- Chamber round a floor robot's main brush; it follows the floor and leads dirt to the bin.
- Datum: floor under mid-axle; x left, y rear, z up (mm).
- Brush: 40 across, 148 long, middle at x -5, axis y -38, z 20; taken out downward.
- Swings from -2° to 15° about y 0, z 24.3. Right support: a 5.2 mm bearing, open above until a cap closes it, x -94.4 to -100. The gearbox carries the left pivot.
- Gearbox: face x 77.5, 20 mm boss on the brush axis, 5.5 mm square to x 66 that drives the brush, 2.2 screws at y -54.5 and -21.5, z 41.
- Idle bearing: 9 x 4, from x -83.2 outward.
- Rubber mouth behind: x -37 to 27, z 23.9 to 41.6, starting at y -0.5.
- Guard from below, at z 16: hooks at x -60 and 50, latches over z 18 at x -41 and 31.
- 18 l/s of dusty air; 0.16 N m peak. 200,000 a year.

A vault of 21.2 mm radius leaves 1.2 mm round the brush. It is open below, as are the notches for idle bearing and gearbox boss. Once the guard is off, the brush's right end swings down by 10°, and the brush is drawn off the gearbox's square. The same opening lets the part leave its mould.

The throat is 60 by 13 mm, which moves 18 l/s at 23 m/s. Its outer end is rounded to 17.6 mm about the swing axis. As the housing tilts, the top of that arc stays at one height, z 41.9. An arc of 17.3 mm would reach z 41.6, just where the rubber mouth ends: there would be no squeeze, and the 0.1 mm by which the 5 mm trunnion sinks in its bearing would part the two. With 17.6 mm, a squeeze of 0.2 mm is left. The throat's underside lies at z 23.8 for the same squeeze. Its sides lose 0.2 mm to draft by the top, so at the foot each stands out 0.4 mm past the mouth's edge.

Glass-filled PBT holds the gearbox face and bearing notch to each other with a wall of only 1.8 mm. With 0.6° of draft, that face would lie 0.3 mm short of x 77.5 at the screws, and the gearbox, pulled against it, would point 1.7 mm past the idle bearing. So the slide that cores the screw holes also forms this face and the ends of the screw bosses, square at x 77.5. A 2 mm deck at z 16 to 18 closes on the guard and gives its latches an edge. The right-hand pivot is moulded on, with two gussets to the deck.

One slide from the rear cores the throat; another forms the gearbox face and its screw holes.

The model, in CadQuery:

```python
"""Brush housing. It floats on two trunnions at its rear edge, and carries the brush, its gearbox and the guard."""

import cadquery as cq

DRAFT = 0.6
THIN = 2  # the deck, and how far the wall below the throat reaches past its opening on each side
PILOT_S = 1.75
BRUSH_X = -5
BRUSH_Y = -38
BRUSH_D = 40
BRUSH_Z = BRUSH_D / 2
BAY_X = 97.5
GUARD_X = 96.5
GUARD_REAR = 8.6
GUARD_TOP = 16
LATCH_IN = 34.7
CHAMBER_R = 21.2
CHAMBER_END = -83
GEARCASE_X = 77.5
THROAT_W = 60
THROAT_Z = (26, 39)
THROAT_END = 1
THROAT_BEAD = 17.6
THROAT_SIDE, THROAT_FOOT = 2.4, 23.8  # thickness of the throat's sides, and height of its underside; like the bead, they squeeze the rubber mouth
TRUNNION = (0, 24.3)
TRUNNION_D = 5
BED_X, BED_HALF, TRUNNION_END = 94.4, 5, 100  # the right support's inner face and half its width, and the trunnion's end; x counted to the right
GEARCASE_SCREWS = [(-16.5, 21), (16.5, 21)]


def pad(x0, x1, y0, y1, z0, z1, draft=DRAFT):
    """The rectangle, drawn at z0, extruded to z1; it narrows on its way by the draft."""
    base = cq.Plane(((x0 + x1) / 2, (y0 + y1) / 2, z0), (1, 0, 0), (0, 0, z1 - z0))
    return cq.Workplane(base).rect(x1 - x0, y1 - y0).extrude(abs(z1 - z0), taper=draft)


def block(x0, x1, y0, y1, z0, z1):
    return pad(x0, x1, y0, y1, z0, z1, 0)


def arch(radius, flare, foot, x0, x1):
    """A half round over the brush axis, on legs that spread by the flare down to the foot."""
    return (
        cq.Workplane("YZ", origin=(x0, 0, 0))
        .moveTo(BRUSH_Y - radius - flare, foot)
        .lineTo(BRUSH_Y - radius, BRUSH_Z)
        .threePointArc((BRUSH_Y, BRUSH_Z + radius), (BRUSH_Y + radius, BRUSH_Z))
        .lineTo(BRUSH_Y + radius + flare, foot)
        .close()
        .extrude(x1 - x0)
    )


def vault(radius, x0, x1):
    return arch(radius, 0.05, GUARD_TOP, x0 - 1, x1 + 1).intersect(pad(x0, x1, -90, 20, GUARD_TOP, 60))


def notch(radius, x0, x1):
    return arch(radius, 0.1, 12, x0, x1)


def throat_core():
    """The throat, cored from the rear."""
    outline = cq.Sketch().rect(THROAT_W, THROAT_Z[1] - THROAT_Z[0]).vertices().fillet(1)
    return (
        cq.Workplane("XZ", origin=(BRUSH_X, THROAT_END, sum(THROAT_Z) / 2))
        .placeSketch(outline)
        .extrude(THROAT_END + 29.5, taper=DRAFT)
    )


def gearcase_pilots():
    return (
        cq.Workplane("YZ", origin=(GEARCASE_X - 7.5, BRUSH_Y, BRUSH_Z))
        .pushPoints(GEARCASE_SCREWS)
        .circle(PILOT_S / 2)
        .extrude(12.5)
    )


GUARD_HOOKS = (BRUSH_X - 55, BRUSH_X + 55)
IDLE_X, IDLE_D = CHAMBER_END - 0.2, 9

deck = GUARD_TOP + THIN

housing = (
    vault(CHAMBER_R + 1.8, CHAMBER_END - 2.2, GEARCASE_X + 0.5)
    .union(block(-GUARD_X, GEARCASE_X, BRUSH_Y - CHAMBER_R - 1.85, GUARD_REAR, GUARD_TOP, deck))
    .cut(block(BRUSH_X - LATCH_IN - 1.5, BRUSH_X + LATCH_IN + 1.5, BRUSH_Y + CHAMBER_R + 1.9, 20, GUARD_TOP, deck))
    .cut(block(-BAY_X, 0.4 - BED_X, -BED_HALF - 2, 20, GUARD_TOP, deck))
)

# the bead lies about the swing axis, and presses on the top of the rubber mouth
crown = block(-60, 60, -40, 5, 20, THROAT_Z[1] + 1.8).union(
    cq.Workplane("YZ", origin=(-60, 0, 0)).center(*TRUNNION).circle(THROAT_BEAD).extrude(120)
)
throat = pad(
    BRUSH_X - THROAT_W / 2 - THROAT_SIDE, BRUSH_X + THROAT_W / 2 + THROAT_SIDE, -34, THROAT_END, THROAT_FOOT, 45
).intersect(crown)
housing = housing.union(throat).union(
    pad(
        BRUSH_X - THROAT_W / 2 - THIN, BRUSH_X + THROAT_W / 2 + THIN,
        -18, BRUSH_Y + CHAMBER_R + 1.97,
        THROAT_Z[0] - 1.8, GUARD_TOP,
    )
)

housing = housing.union(pad(IDLE_X - 6.6, CHAMBER_END - 1, BRUSH_Y - 6.8, BRUSH_Y + 6.8, deck, BRUSH_Z + 6.6))
for y, z in GEARCASE_SCREWS:
    housing = housing.union(
        pad(GEARCASE_X - 9, GEARCASE_X + 0.5, BRUSH_Y + y - 2.2, BRUSH_Y + y + 2.2, 27, BRUSH_Z + z + 2.4)
    )

trunnion = (
    cq.Workplane("YZ", origin=(-TRUNNION_END, 0, 0))
    .center(*TRUNNION)
    .circle(TRUNNION_D / 2)
    .extrude(TRUNNION_END + 2 - BED_X)
)
housing = (
    housing.union(pad(0.45 - BED_X, 3.8 - BED_X, -BED_HALF - 1, BED_HALF + 1, deck, TRUNNION[1] + 4))
    .union(trunnion)
    .union(pad(0.3 - BED_X, 3 - BED_X, -TRUNNION_D / 2, TRUNNION_D / 2, TRUNNION[1], GUARD_TOP))
)
for y in (-4, 4):
    rib = (
        cq.Workplane("XZ", origin=(0, y + 0.8, 0))
        .polyline([(3 - BED_X, deck), (14 - BED_X, deck), (3 - BED_X, TRUNNION[1] + 3)])
        .close()
        .extrude(1.6)
    )
    housing = housing.union(rib.intersect(pad(-100, 0, y - 0.8, y + 0.8, deck, 30)))
for x in GUARD_HOOKS:
    housing = housing.union(
        block(x - 4, x + 4, BRUSH_Y - CHAMBER_R - 2.7, BRUSH_Y - CHAMBER_R - 1, deck, BRUSH_Z)
    )

# the slide forms the gearbox face and the bosses' ends, square
housing = housing.cut(block(GEARCASE_X, GEARCASE_X + 3, -90, 20, GUARD_TOP - 1, 60))
housing = (
    housing.cut(vault(CHAMBER_R, CHAMBER_END, GEARCASE_X - 2.2))
    .cut(throat_core())
    .cut(notch(10.1, GEARCASE_X - 3, GEARCASE_X + 1))
    .cut(notch(IDLE_D / 2 + 0.05, IDLE_X - 4.4, CHAMBER_END + 1))
    .cut(gearcase_pilots())
)

result = housing
```
